Forty-two N45SH magnets, each about 6 mm wide, 20 high and 2 thick, turn round the stator of a drone motor with an air gap of 0.4 mm, and this ring holds them and closes their magnetic circuit. With the magnets' lower edge as z = 0 on the motor's axis, their outside is 100.76 mm across. A light-metal bell with a spigot of the same diameter enters from above, from z = 26 down to 22, and its 104 mm rim rests on the ring. Both are bonded in. The windings reach down to z = -4. The controller's lid lies at z = -13, and a hood stands 56 mm from the axis. The motor turns at up to 3,700 rpm with a peak torque of 13 N m, outdoors. There are 120 motors a year.

The magnets need iron behind them, which rules out aluminium. Mild steel S235 carries about 1.7 T, is cheap and turns well. Bore and outside are turned to run true, since the ring is heavy and lies at the rotor's largest radius, where any error upsets the balance most.

The bore is 100.8 mm, which leaves 0.04 mm for the bond, and the outside is 104.8 mm. The wall is therefore 2 mm. A pole sends half its flux each way, about 3 mm of magnet width into 2 mm of steel. N45SH has about 1.35 T, and 2 mm of it before a 0.4 mm gap gives 1.35 x 2 / 2.4, or about 1.1 T at the magnets' faces. The steel thus stays just under 1.7 T. An outside of 104 mm, level with the bell's rim, would leave a wall of only 1.6 mm. That is enough for about 0.9 T at the magnets' faces; here it would have to carry about 2.1 T, and would saturate. The ring so stands 0.4 mm proud of the bell's rim and still clears the hood by 3.6 mm. The thicker wall costs about 35 g at the largest radius.

The ring is 34 mm high. It ends 8 mm below the magnets and covers the windings' lower ends, still 5 mm above the lid. A 0.5 mm chamfer leads the bell in. The ring is painted against rust inside and out, with the bonded faces masked. The 2 mm of bore between magnets and spigot is masked too, since the magnets come in from above and pass it with only 0.02 mm to spare on each side; this strip is coated with the adhesive instead.

The model, in OpenSCAD:

```openscad
// Rotor ring, on the motor's axis. The magnets' lower edge lies at z = 58 here.

$fn = 192;

lead_in = 0.5; // chamfer at the bore's upper edge

// a wall of 2 carries the magnets' flux; the bell's rim is 104
can_d = 104.8;
can_bore = 100.8;
can_low = 50;
can_high = 84;

// A half section (radius, height) to revolve about Z.
rotate_extrude()
    polygon([
        [can_bore / 2, can_low],
        [can_d / 2, can_low],
        [can_d / 2, can_high],
        [can_bore / 2 + lead_in, can_high],
        [can_bore / 2, can_high - lead_in]
    ]);
```
